- Job: collect surplus moisture from a humid chamber at one cold spot and drip it into a water pan.
- Datum: centre of a hole in the chamber's back wall, on its inner face.
- The hole holds a rubber seal of 7.4 mm bore.
- Cold comes from a cooler block 39 mm behind the datum, with a bore of 8.1 mm, 25 mm deep, in line with the hole. A set screw clamps what enters.
- In front, an air duct's sheet stands 34 mm from the wall.
- The pan's rim is 107 mm below; its inner edge lies 14 mm in front of the wall.
- It is fitted from the chamber side.
- Always damp, and wiped with 70 % ethanol; germs should not settle on it.
- 2,000 a year.

Heat has to travel 39 mm from the wall to the cooler, so conductivity picks the metal. An 8 mm copper rod drops 0.039 / (390 × 50 × 10⁻⁶) = 2 K for each watt. Stainless steel would drop about 52 K. Silver plating guards the copper against germs.

The rod goes straight back through the seal and 24 mm into the block, 1 mm short of the bore's end. In the duct it turns down, 20 mm in front of the wall. That puts its axis 6 mm inside the pan's edge, with air on both sides. It ends 95 mm below the hole, 12 mm over the rim, so drops fall into the pan and the pan still slides out.

The bend has a 16 mm centreline radius, two diameters, which copper takes without kinking. Both ends have 1 mm chamfers, so the rod enters the tight seal without cutting it.

CAD program (OpenSCAD, mm):

```openscad
// Condensing rod. The origin lies on the hole's axis, 20 mm in front of the datum,
// where the axes of the two legs cross; +y runs back to the cooler, +z up.
// ROD_Y and ROD_END count from the cabinet's front face, 517 mm in front of the datum.

$fn = 96;

ROD_D = 8;
ROD_Y = 497;
ROD_DROP = 95;
ROD_END = 580;
ROD_BEND = 16;
ROD_LEAD = 1;

eps = 0.01;

// A straight length of rod up from its chamfered end, run on by eps into the bend.
module leg(length) {
    r = ROD_D / 2;
    rotate_extrude()
        polygon([
            [0, 0],
            [r - ROD_LEAD, 0],
            [r, ROD_LEAD],
            [r, length + eps],
            [0, length + eps]
        ]);
}

// The quarter turn from +z to +y.
module bend() {
    translate([0, ROD_BEND, -ROD_BEND])
        rotate([90, 0, 90])
            rotate([0, 0, 90])
                rotate_extrude(angle = 90)
                    translate([ROD_BEND, 0])
                        circle(d = ROD_D);
}

module rod() {
    union() {
        translate([0, 0, -ROD_DROP])
            leg(ROD_DROP - ROD_BEND);
        bend();
        translate([0, ROD_END - ROD_Y, 0])
            rotate([90, 0, 0])
                leg(ROD_END - ROD_Y - ROD_BEND);
    }
}

rod();
```
